Six loose cushions, all alike, pad the seat and back of a three-seat garden swing, and this piece is the filling of each. It fills a sewn cover of 1 mm cloth that measures 524 by 440 mm outside and 62 mm high at its edges, with two threads, 42 mm either side of the centre along the longer side, that draw the face down to about 50 mm above the underside. An adult of up to 121 kg sits on it, the cushion gets damp and must dry, mass should be kept low, and the yearly need is 120,000.

The filling must be soft, light and shaped on its face, in large numbers. Polyurethane foam moulded in a shut mould gives that shape in one step. Slab foam cut to a block would leave the threads to crush the dips into it.

The foam is 522 by 438 mm, the cover's size less 1 mm of cloth a side. It is 60 mm thick at the rim and rises to about 72 mm, so the cover is filled out.

A shallow trough crosses the middle, with a dip at each thread where the foam is about 46 mm thick. Creases run out from there. The cloth thus already lies where the threads hold it, and they carry little tension.

The upright corners have a 9 mm radius, which fits the sewn cover and helps the foam out of the mould. With nearly 15 litres, each piece weighs some 0.8 kg if the foam comes out at 55 g/l.

The part in FreeCAD (millimetres):

```python
"""Cushion foam."""

from math import atan2, cos, exp, hypot

import FreeCAD as App
import Part
from FreeCAD import Vector

SIDES = (-1, 1)
CUSHION_W = 524
CUSHION_L = 440
CUSHION_H = 62
CUSHION_R = 10
COVER = 1
CROWN, TUFT_X, TUFT_DEPTH, TROUGH, CREASE, CREASES = 16, 42, 12, 20, 8, 10


def cushion_face():
    """A crowned face, drawn in by two tufts from which creases run out."""
    def height(x, y):
        trough = TROUGH * exp(-((x / 110) ** 2) - (y / 55) ** 2)
        tufts = sum(TUFT_DEPTH * exp(-((hypot(x - s * TUFT_X, y) / 24) ** 2)) for s in SIDES)
        reach = hypot(x, 1.3 * y) / 125
        creases = CREASE * (reach * exp(1 - reach)) ** 5 * cos(CREASES / 2 * atan2(1.3 * y, x)) ** 2
        return CUSHION_H + (CROWN - trough - tufts - creases) * (1 - (2 * x / CUSHION_W) ** 2) * (1 - (2 * y / CUSHION_L) ** 2)

    xs, ys = ([(size + 4) * (k / n - 0.5) for k in range(n + 1)] for size, n in ((CUSHION_W, 44), (CUSHION_L, 34)))
    points = [[Vector(x, y, height(x, y)) for x in xs] for y in ys]
    surface = Part.BSplineSurface()
    surface.approximate(Points=points, DegMin=3, DegMax=3, Continuity=2, Tolerance=0.5, ParamType="ChordLength")
    return surface.toShape()


def pad(inset):
    above = cushion_face().translated(Vector(0, 0, -inset)).extrude(Vector(0, 0, 2 * CUSHION_H))
    width, length = CUSHION_W - 2 * inset, CUSHION_L - 2 * inset
    block = Part.makeBox(width, length, 2 * CUSHION_H, Vector(-width / 2, -length / 2, COVER))
    upright = [e for e in block.Edges if abs(e.tangentAt(e.FirstParameter).z) > 0.99]
    return block.makeFillet(CUSHION_R - inset, upright).cut(above)


result = pad(COVER)
Part.show(result)
```
